Six M5 cap screws, each tightened to 11 kN, clamp a cast-aluminium robot wrist to its reducer. Their 8.5 mm heads would sink into the aluminium. Design a part that goes under them.

The screws stand on a 27 mm circle, in 5.5 mm holes, at the bottom of a flat round recess of 41 mm. A motor is slid in afterwards and passes 9 mm above the recess floor, so your part and the screw heads must stay below that. Midway between two screws, on the same circle, a 3 mm dowel sits in a hole that goes right through the wall; it must not be able to work its way out. The joint reverses constantly, up to 56 N m. It runs dry, indoors. We build 400 wrists a year, each with one such joint.

Under a bare head the pressure is 11,000 N on 33 mm², or 333 MPa, which the casting can't bear. A steel ring common to all six screws spreads it.

Height sets the thickness. A head is 5 mm high, so 3 mm of ring leaves 1 mm to the motor. If the load spreads at 30° through those 3 mm, it reaches a 12 mm circle and falls to about 124 MPa.

C45 is used because the ring has to stay flat under the heads. It is a plain disc with holes, so the laser cuts it complete, and it is zinc-plated.

The outside is 40 mm, which drops into the 41 mm recess. One ring also covers the dowel's hole between two screws and shuts the pin in, as six loose washers would not. The middle has a 14 mm hole.

CAD program (CadQuery, mm):

```python
"""J5 clamp ring."""

import math
import cadquery as cq

CLEAR = {3: 3.4, 4: 4.5, 5: 5.5, 6: 6.6, 8: 9, 10: 11, 12: 13.5}


def circle_of(pcd, count, first=None):
    first = 180 / count if first is None else first
    return [(pcd / 2 * math.cos(t), pcd / 2 * math.sin(t)) for t in (math.radians(first + 360 * k / count) for k in range(count))]


CUP_17 = {"out_pcd": 27, "out_count": 6, "out_screw": 5}
CLAMP_RINGS = {"J2": (105, 62, 8), "J3": (86, 50, 8), "J5": (40, 14, 3)}


def sized(spots, d):
    return [(u, v, d) for u, v in spots]


J5_RING_HOLES = sized(circle_of(CUP_17["out_pcd"], CUP_17["out_count"]), CLEAR[CUP_17["out_screw"]])


def make_disc(d, thick, holes):
    disc = cq.Workplane("XY").circle(d / 2)
    for u, v, hole in holes:
        disc = disc.moveTo(u, v).circle(hole / 2)
    return disc.extrude(thick)


outer, bore, thick = CLAMP_RINGS["J5"]

result = make_disc(outer, thick, [(0, 0, bore), *J5_RING_HOLES])
```
